A quarter-turn lock holds a drone's spray module under its body, and this is the link between the handle above and the hook pin below. Heights are from the top of the bridge on which the handle bears. The handle has a blind 10.4 mm bore, 20 mm deep, and a 4 mm cross pin 12 mm up. The hook pin is 6 mm in diameter and 24 mm long, with its axis 137 mm down and at right angles to the handle's pin. It drops through a slot 10.6 mm wide and turns under the plate. The link runs in 10.3 mm holes and through a 10 x 2 O-ring. The module's frame leaves room down to 157 mm. The pull is up to 1,000 N, in spray and washing water. The yearly number is 8,000.

The holes, the slot and the O-ring all suit a plain 10 mm bar, so nothing needs turning down along its length. I take bright stainless 303, which resists the spray and machines freely, cut to 165 mm and chamfered 1 mm at both ends so that it enters the O-ring without cutting it.

Two cross holes at right angles take the pins. They are 3.98 and 5.98 mm, so the pins press in and stay.

The weakest section is at the hook pin's hole, where about 22 mm² remain: 1,000 / 22 = 45 MPa, far below yield. The bar runs 9 mm past that pin's axis, which leaves 6 mm of metal under the pin and ends 11 mm above the frame's floor. At the top it stops 1 mm short of the bottom of the handle's bore, so the handle rests on its bridge and not on the shaft.

CAD program (CadQuery, mm):

```python
"""Handle shaft. z = 0 lies on the drone's arm axes, 55 below the top of the bridge."""

import cadquery as cq

ARM_Z = 624  # arm axes above the feet
BEAM_H = 90
BODY_WALL = 1.7
BOND = 0.3  # glue gap a side between the drone's body and the beam inside it
BODY_H = BEAM_H + 2 * (BODY_WALL + BOND)
DECK = BODY_H / 2
SHIELD_T = 2
LOCK_D = 10
LOCK_PIN = 6
BRIDGE_T = 8
HANDLE_Z = DECK + BRIDGE_T
HANDLE_PIN_Z = 12
BUFFER_H = 30
KEEL_TOP = ARM_Z - DECK - SHIELD_T - BUFFER_H
SIDE = "XZ"  # sketch in x and z; heights run toward -y
END = "YZ"  # sketch in y and z; heights run along x

LOCK_PIN_Z = KEEL_TOP - LOCK_PIN / 2 - ARM_Z
LOCK_FROM, LOCK_TO = LOCK_PIN_Z - 9, HANDLE_Z + 19

shaft = (
    cq.Workplane("XY", origin=(0, 0, LOCK_FROM))
    .circle(LOCK_D / 2)
    .extrude(LOCK_TO - LOCK_FROM)
    .edges("%CIRCLE")
    .chamfer(1)
)
handle_pin = (
    cq.Workplane(SIDE)
    .center(0, HANDLE_Z + HANDLE_PIN_Z)
    .circle(3.98 / 2)
    .extrude(10, both=True)
)
lock_pin = (
    cq.Workplane(END)
    .center(0, LOCK_PIN_Z)
    .circle((LOCK_PIN - 0.02) / 2)
    .extrude(10, both=True)
)

result = shaft.cut(handle_pin).cut(lock_pin)
```
